Two ring motors of a coaxial drone sit back to back on a fixed mast. I need the piece that holds both stators and takes their heat to a finned drum around them. Datum: mast axis and the plane midway between the motors.

- Mast: 18.8 mm diameter, with a step to stop against at z = −4. A 3 mm key on +x reaches radius 11.2. Two 6 mm wire ports are on +y at z = ±8.
- Stators: bore 40.04 mm, from z = 11.5 to 21.5 on both sides. Coils start at z = ±9.
- Bell necks, 33 mm across, turn inside from z = ±15.5.
- Drum: bore 99 mm, 28 high, central.
- Covers: four M2.5 screws a side at radius 44.3, from 22.5° above and 67.5° below, every 90°.

Torque peaks at 2.1 N m a motor, possibly both the same way. Heat is about 140 W in all. Cooling air and rain must pass from the upper motor to the lower. We build 300 a year.

Heat and concentricity settle this piece. It is 6061, turned from both ends, with both stator seats held true to the bore.

A flange 5 mm thick runs out to the drum. For 140 W the drop across it is 140 × ln(49.5/21) / (2π × 167 × 0.005) = 23 K. The flange and the web are shrink fits, 0.09 mm over the drum's bore and 0.03 mm under the mast's size, so heat meets no loose joint. An 8 mm web stops on the mast's step, and a broached keyway backs up the shrink fit against 4.2 N m.

The stator seats are 39.96 mm across, which leaves 0.08 mm for adhesive, and a shoulder at z = ±11.5 sets their height. Their 35 mm bore clears the bell necks by 1 mm all round. Two 6 mm cross holes meet the mast's ports.

Eight 4 mm holes near the rim pass air and water. Eight tapped holes alternate between the upper and lower covers' screws.

The part in build123d (millimetres):

```python
"""Stator carrier. Its flange leads both stators' heat to the finned drum."""

import math
from build123d import *

DRAFT = 1
MAST_R = 7.5
WAIST_R = 9.4
KEY_W = 3
KEYWAY_DEPTH = 1.9
PORT_D, PORT_RISE = 6, 8
DRUM_BORE_R = 49.5
FLANGE_T, WEB_T, SEAT_R, SEAT_BORE_R = 5, 8, 20, 17.5
FLANGE_DRAINS, FLANGE_DRAIN_D, FLANGE_DRAIN_R = 8, 4, 46  # rain runs through both motors and out below
STATOR_Z = 11.5
STATOR_H = 10
COVER_SCREW_R = 44.3
COVER_SCREW_PHASE = 22.5


def polar(r, angle):
    return r * math.cos(math.radians(angle)), r * math.sin(math.radians(angle))


def radial(angle, r, z):
    """A place on the body's side whose z points outward."""
    return Rot(0, 0, angle) * Pos(r, 0, z) * Rot(0, 90, 0)


def corners(points):
    """A closed outline of (r, z) or (r, z, chamfer), with its chamfers drawn."""
    out = []
    for before, p, after in zip(points[-1:] + points, points, points[1:] + points):
        for q in (before, after) if len(p) > 2 else ():
            share = p[2] / math.dist(p[:2], q[:2])
            out.append((p[0] + (q[0] - p[0]) * share, p[1] + (q[1] - p[1]) * share))
        out += [p] * (len(p) == 2)
    return out


def section(points):
    """The half section of a round piece."""
    with BuildSketch(Plane.XZ) as half:
        with BuildLine():
            Polyline(*corners(points), close=True)
        make_face()
    return half.sketch


UP = (Align.CENTER, Align.CENTER, Align.MIN)
CUT = Mode.SUBTRACT
FLIP = Rot(0, 180, 0)
TAN_DRAFT = math.tan(math.radians(DRAFT))


def post(d, z0, z1, places, mode=Mode.ADD, draft=False):
    """Round bosses or holes from z0 to z1 at the given places; drafted ones narrow toward z1."""
    h = abs(z1 - z0)
    with Locations(*[Pos(x, y, z0) * (FLIP if z1 < z0 else Rot()) for x, y in places]):
        if draft:
            Cone(d / 2, d / 2 - h * TAN_DRAFT, h, align=UP, mode=mode)
        else:
            Cylinder(d / 2, h, align=UP, mode=mode)


def keyway(z0, z1, bore_r=MAST_R):
    with Locations((0, 0, z0)):
        Box(bore_r + KEYWAY_DEPTH, KEY_W, z1 - z0, align=(Align.MIN, Align.CENTER, Align.MIN), mode=CUT)


def ports(middle, reach):
    """One for each motor, through the wall on +y."""
    with Locations(*[radial(90, 0, middle + s * PORT_RISE) for s in (-1, 1)]):
        Cylinder(PORT_D / 2, reach, align=UP, mode=CUT)


CARRIER_HALF = [(DRUM_BORE_R + 0.045, FLANGE_T / 2, 0.3), (SEAT_R + 1, FLANGE_T / 2), (SEAT_R + 1, STATOR_Z), (SEAT_R - 0.02, STATOR_Z),
                (SEAT_R - 0.02, STATOR_Z + STATOR_H, 0.5), (SEAT_BORE_R, STATOR_Z + STATOR_H, 0.3), (SEAT_BORE_R, WEB_T / 2), (WAIST_R - 0.015, WEB_T / 2, 0.3)]
CARRIER_SECTION = [(p[0], -p[1], *p[2:]) for p in CARRIER_HALF[::-1]] + CARRIER_HALF
CARRIER_SPOTS = [polar(COVER_SCREW_R, COVER_SCREW_PHASE + 45 * k) for k in range(8)]
DRAIN_SPOTS = [polar(FLANGE_DRAIN_R, k * 360 / FLANGE_DRAINS) for k in range(FLANGE_DRAINS)]

with BuildPart() as carrier:
    revolve(section(CARRIER_SECTION), Axis.Z)
    keyway(-WEB_T / 2, WEB_T / 2, WAIST_R)
    ports(0, SEAT_R + 2)
    post(FLANGE_DRAIN_D, -FLANGE_T, FLANGE_T, DRAIN_SPOTS, CUT)
    post(2.5, -FLANGE_T, FLANGE_T, CARRIER_SPOTS, CUT)

result = carrier.part
```
